- One of two eyes on the head of a toy robot that children build from blocks. It goes on and comes off by hand, and must not rattle or drop off when the toy is turned over.
- It sits on a flat block face 19.8 mm across, which is the datum, and should not overhang it.
- A flat peg stands in the middle of that face: 11.6 mm wide, 4.4 mm thick and 12.2 mm high, with a half-round tip. Each flat side has a round pit, 3.6 mm across and 1.4 mm deep, centred 6.4 mm above the face.
- The peg should be hidden from the side.
- Loads: a child's fingers only, but many times over.
- Indoor use; 40,000 a year.

Only fingers load this piece, so its grip on the peg decides the inside. I mould it in ABS as a sleeve 18 mm across and 12.4 mm high, 0.2 mm more than the peg. Four ribs bring it to 19.3 mm, still within the block's face.

A slot of 4.42 mm takes the 4.4 mm peg. On each wall a pip, 0.3 mm high, drops into the pit. The pip is 3.75 mm wide at its base and the pit only 3.6 mm, so its 30 degree flank keeps the wall bent by about 0.03 mm and nothing rattles.

A plain wall, held at both ends, would be too stiff for the pip to pass. Slits therefore free a tab 10.6 mm long, hanging from the top. They lean 3 degrees, because steel shuts on steel there. The mould's cores meet at the pips from both ends, so no slide is needed.

The part in CadQuery (millimetres):

```python
"""Eye. A ribbed sleeve that snaps over a pin."""

import math
import cadquery as cq

PITCH = 20.0
WALL = 1.2
DRAFT = 0.6
ROUND_DRAFT = 1.0               # on the sleeve's outside
PIN_WIDTH = 11.6
PIN_HEIGHT = 12.2
SLEEVE_BORE = 12.4
SLEEVE_WALL = 1.25
SLOT = 4.42
PIP_D = 3.75                    # tight in the pit in the pin's side
PIP = 0.3
PIP_FLANK = 30
TAB_WIDTH = 5.4                 # each pip sits on a spring tab that hangs from the top of the slot's wall
TAB_LENGTH = 10.6
SLIT_DRAFT = 3.0                # beside the tabs, where the mould's steel shuts on steel
EYEBALL_D = 18.0
EYEBALL_TOP_D = 16.2
EYEBALL_HEIGHT = 12.4
EYEBALL_STEP = 1.4
EYEBALL_RIB = 1.3
PIP_Z = PIN_HEIGHT - PIN_WIDTH / 2


def run(height, angle):
    """The length of a ramp."""
    return height / math.tan(math.radians(angle))


def rise(length, angle):
    """The height of a ramp."""
    return length * math.tan(math.radians(angle))


def tab_slits():
    """The slits that free a spring tab in each wall of the slot, from the foot up to the tab's root."""
    return (
        cq.Workplane("XY")
        .rarray(TAB_WIDTH + WALL, SLOT + SLEEVE_WALL, 2, 2)
        .rect(WALL + 2 * rise(TAB_LENGTH, SLIT_DRAFT), 2 * SLEEVE_WALL)
        .extrude(TAB_LENGTH, taper=SLIT_DRAFT)
    )


def sleeve_room(height):
    """A close slot for the pin's tongue between two hollows, drawn from both ends to a pip on each wall of the slot."""
    foot = rise(PIP_Z, DRAFT)
    head = rise(height - PIP_Z, DRAFT)
    bore = SLEEVE_BORE / 2
    room = (
        cq.Workplane("XZ")
        .polyline([(0, 0), (bore + foot, 0), (bore, PIP_Z), (bore + head, height), (0, height)])
        .close()
        .revolve(360, (0, 0), (0, 1))
    )
    inner, outer = SLOT / 2, SLOT / 2 + SLEEVE_WALL
    walls = (
        cq.Workplane("YZ")
        .polyline([
            (inner + foot, 0), (outer - foot, 0), (outer, PIP_Z),
            (outer - head, height), (inner + head, height), (inner, PIP_Z),
        ])
        .close()
        .extrude(PITCH / 2, both=True)
        .mirror("XZ", union=True)
    )
    room = room.cut(walls)
    for side in (1, -1):
        pip = cq.Solid.makeCone(
            PIP_D / 2 + run(PIP / 3, PIP_FLANK),
            PIP_D / 2 - run(PIP, PIP_FLANK),
            PIP * 4 / 3,
            pnt=cq.Vector(0, side * (SLOT / 2 + PIP / 3), PIP_Z),
            dir=cq.Vector(0, -side, 0),
        )
        room = room.cut(cq.Workplane(obj=pip))
    return room.union(tab_slits())


shoulder = EYEBALL_HEIGHT - EYEBALL_STEP
ribs = (
    cq.Workplane("XY")
    .polarArray(EYEBALL_D / 2, 45, 360, 4)
    .circle(EYEBALL_RIB / 2)
    .extrude(shoulder, taper=ROUND_DRAFT)
)
top = (
    cq.Workplane("XY", origin=(0, 0, shoulder))
    .circle(EYEBALL_TOP_D / 2)
    .extrude(EYEBALL_STEP, taper=ROUND_DRAFT)
)
eye = (
    cq.Workplane("XY")
    .circle(EYEBALL_D / 2)
    .extrude(shoulder, taper=ROUND_DRAFT)
    .union(ribs)
    .union(top)
    .cut(sleeve_room(EYEBALL_HEIGHT))
)

result = eye
```
